- The pivot that joins a pair of parallel rods to a robot's arm or carrier. It swings in two bearings and holds a fork at each end.
- Datum: middle of the shaft.
- Bearings: 12 x 24 x 6 mm, outer faces at ±31 mm. A steel shim, 13 x 15 mm and nominally 0.2 thick, lies inside each inner ring.
- Forks: each bears on the inner ring at ±31 with a 14.5 mm collar, has a 9 mm square socket 3.3 deep with 2.5 mm corner radii, and is held by an M5 screw that reaches in to ±23.5. Both forks must stay parallel.
- Carrier seals: lips for a 15 mm shaft, 8 to 11 mm from the middle.
- Load: up to 650 N at ±50 mm, across the shaft.
- Low moving mass matters.
- 900 a year.

The forks must clamp the bearings' inner rings and not the shaft's ends. The 11.99 mm journals therefore stop at ±30.7 mm, 0.3 mm short of the ring faces. Collars of 15 mm begin at ±24.8, just where ring and shim end, and also carry the seals. The 0.4 mm root radius stays inside the shim's 13 mm bore, so the shim lies flat.

A square of 8.97 mm on each end reaches ±34 mm and keeps the forks parallel. M5 threads, 13 mm deep, take their screws. The square with its threaded hole is the weakest section: 650 N x 19 mm / 95 mm³ = 130 MPa, if the clamp gives no help. 7075 yields near 500 MPa, so a single such load does no harm. But the load reverses as the robot moves, and in the long run even smooth 7075 bears only about 160 MPa, and less at the square's sharp root. So the clamp must help: the fork's 14.5 mm collar stays shut on the ring's 12 mm bore, and spares the square, from a screw tension of 650 N x 19 mm / 3.05 mm = 4.0 kN. Tighten each screw, of class 10.9, to 7 Nm, which gives about 5 kN. Steel would weigh nearly three times as much.

The shaft is turned from both ends, then squares and threads are milled. Between the collars it narrows to 12 mm.

The part in build123d (millimetres):

```python
"""Cross shaft."""

from build123d import *

FINE_LEAD = 0.3
PITCH = {3: 0.5, 4: 0.7, 5: 0.8, 6: 1.0, 8: 1.25, 10: 1.5}
TAP_DRILL = {3: 2.5, 4: 3.3, 5: 4.2, 6: 5.0, 8: 6.8, 10: 8.5}
DRILL_PAST = 3  # pitches of drilled hole under a thread
LUG_HALF = 30
CROSS_BEARING = (12, 24, 6)
CROSS_PROUD = 1
RING_FACE = LUG_HALF + CROSS_PROUD  # each fork clamps an inner ring and its shim against the shaft's shoulder
SHIM_T, CLAMP_ROOM = 0.2, 0.3  # the shims are chosen to leave the two bearings no end play; the journal ends short of the ring's face
SHAFT_SHOULDER, SHAFT_HALF = RING_FACE - CROSS_BEARING[2] - SHIM_T, RING_FACE - CLAMP_ROOM
SHAFT_COLLAR_D, SHAFT_WAIST_D = 15, 12
SHAFT_ROOT_R = 0.4
SHAFT_PLAY, SHAFT_LEAD, SHAFT_THREAD = 0.01, 0.2, 13
TONGUE = 9
TONGUE_R = 2.5
TONGUE_L = 3
TONGUE_PLAY = 0.03
SHAFT_END = RING_FACE + TONGUE_L
LUG_GAP = 16
DOWN = (Align.CENTER, Align.CENTER, Align.MAX)


def top(z):
    return Pos(0, 0, z)


def underside(z):
    return Pos(0, 0, z) * Rot(0, 180, 0)


def outline(points, plane=Plane.XY):
    """A face through points; a third number rounds that corner."""
    with BuildSketch(plane) as sketch:
        Polygon(*[p[:2] for p in points], align=None)
        for x, y, radius in (p for p in points if len(p) == 3):
            fillet(sketch.vertices().sort_by_distance((x, y, 0))[0], radius)
    return sketch.sketch


def half_section(points):
    """The half section of a round piece about z, from (diameter, z) points."""
    return outline([(d / 2, z) for d, z in points], Plane.XZ)


def drilled(diameter, depth):
    Cylinder(diameter / 2, depth, align=DOWN, mode=Mode.SUBTRACT)


def tapped(size, depth):
    """A blind thread, with the tap drill's room under it."""
    drilled(size, depth)
    drilled(TAP_DRILL[size], depth + DRILL_PAST * PITCH[size])


def rounded_square(side, radius, plane=Plane.XY):
    with BuildSketch(plane) as sketch:
        RectangleRounded(side, side, radius)
    return sketch.sketch


def cross_shaft_profile():
    """One half, from the journal's end to the waist; the collar carries the lug's seal."""
    journal, step = CROSS_BEARING[0] - SHAFT_PLAY, (SHAFT_COLLAR_D - SHAFT_WAIST_D) / 2
    return [(journal - 2 * SHAFT_LEAD, SHAFT_HALF), (journal, SHAFT_HALF - SHAFT_LEAD), (journal, SHAFT_SHOULDER), (SHAFT_COLLAR_D - 2 * FINE_LEAD, SHAFT_SHOULDER),
            (SHAFT_COLLAR_D, SHAFT_SHOULDER - FINE_LEAD), (SHAFT_COLLAR_D, LUG_GAP / 2), (SHAFT_WAIST_D, LUG_GAP / 2 - step)]


half = [(0, SHAFT_HALF), *cross_shaft_profile()]
with BuildPart() as shaft:
    revolve(half_section([*half, *((d, -z) for d, z in reversed(half))]), Axis.Z)
    shoulders = shaft.faces().filter_by(lambda face: abs(abs(face.center().Z) - SHAFT_SHOULDER) < 0.01)
    fillet([face.inner_wires()[0].edge() for face in shoulders], SHAFT_ROOT_R)
    extrude(rounded_square(TONGUE - TONGUE_PLAY, TONGUE_R), SHAFT_END, both=True)
    chamfer([e for e in shaft.edges() if abs(e.center().Z) > SHAFT_END - 0.01], FINE_LEAD)
    with Locations(top(SHAFT_END), underside(-SHAFT_END)):
        tapped(5, SHAFT_THREAD)

result = shaft.part
```
